- Closes one side of a welding robot's wrist fork, over cable plugs and moving leads.
- Datum: wrist axis on the fork's flat side face; x toward the tool.
- The face is 108 mm high and runs from x −220 to 59, with ends rounded to 62 mm radius.
- M4 threads, 9 mm deep, at x −203 and 42, y ±33, and at x −123 and −32, y ±48.
- Leads and plugs rise up to 17 mm above the face, within the area inside the screws.
- It sits close to the arc: hot spatter, dust and the odd knock against a fixture. The joint must seal.
- Taken off for service.
- Yearly need: 400.

Hot spatter and knocks rule out a thin plastic shell, so the cover is a shallow A356 sand casting. It follows the fork's outline and needs one core for its hollow.

It stands 23 mm high with a 4 mm roof. That leaves 19 mm inside, 2 mm above the highest lead. The sides slope by 7° and the upper edge is rounded to 11 mm, so the pattern draws easily and the wrist has no sharp edge to catch on a fixture.

A flat rim about 12 mm wide runs all round. It is the only face that needs milling to seal, and the eight screws stand in its middle. The rim has no groove for a ring: it is bedded in liquid flange sealant, fresh each time the cover goes back on. Each screw sits in a notch open to the outside, on 7 mm of metal. The heads lie below the roof, and a key reaches them straight on.

CAD program (OpenSCAD, mm):

```openscad
// Wrist cover.

$fn = 180;
eps = 0.001;

STOCK = 3;  // on the machined faces of castings
CLEAR = 4.5;  // for M4 screws

FORK_HIGH = 54;
FORK_END_R = 62;
FORK_ENDS = [-158, -3];
FORK_CORNER_R = 30;
COVER_RIM = 12;
COVER_WALL = 4;
deep = 23;
seat = 7;
draft = 7;
NOTCH_WIDTH = 8;
COVER_HOLES = [
    for (side = [1, -1], p = [[-203, 33], [-123, 48], [-32, 48], [42, 33]])
        [p[0], side * p[1]]
];

module fork_outline() {
    offset(r = FORK_CORNER_R) offset(delta = -FORK_CORNER_R)
        intersection() {
            hull()
                for (x = FORK_ENDS) translate([x, 0]) circle(FORK_END_R);
            translate([-240, -FORK_HIGH]) square([320, 2 * FORK_HIGH]);
        }
}

// Inset and height of a drafted wall from z0 to z1, its far edge rounded.
function wall_profile(inset, z0, z1, draft, edge, steps = 20) =
    let (
        middle = z1 - edge,
        centre = inset + (middle - z0) * tan(draft) + edge / cos(draft)
    )
    [
        [inset, z0],
        for (i = [0 : steps])
            let (a = draft + (90 - draft) * i / steps)
            [centre - edge * cos(a), middle + edge * sin(a)]
    ];

// The inset fork outline from z0 to z1, narrowing by draft, its far edge rounded.
module prism(inset, z0, z1, draft, edge) {
    hull()
        for (p = wall_profile(inset, z0, z1, draft, edge))
            translate([0, 0, p[1] - eps])
                linear_extrude(eps) offset(delta = -p[0]) fork_outline();
}

// A notch for a screw's head, open toward the outside.
module notch(point, away_from, width) {
    x = point[0] - away_from[0];
    y = point[1] - away_from[1];
    translate([point[0], point[1], seat])
        rotate([0, 0, atan2(y, x)])
            linear_extrude(deep)
                hull() {
                    circle(d = width);
                    translate([width, 0]) circle(d = width);
                }
}

module cover_notches() {
    for (p = COVER_HOLES)
        notch(p, [min(max(p[0], FORK_ENDS[0]), FORK_ENDS[1]), 0], NOTCH_WIDTH);
}

module cover_holes() {
    for (p = COVER_HOLES)
        translate([p[0], p[1], -0.5]) cylinder(d = CLEAR, h = seat + 1);
}

module face_off() {
    translate([-240, -60, -STOCK - 1]) cube([320, 120, STOCK + 1]);
}

difference() {
    prism(-0.3, -STOCK, deep, draft, 11);
    prism(COVER_RIM, -STOCK, deep - COVER_WALL, 2, 5);
    face_off();
    cover_notches();
    cover_holes();
}
```
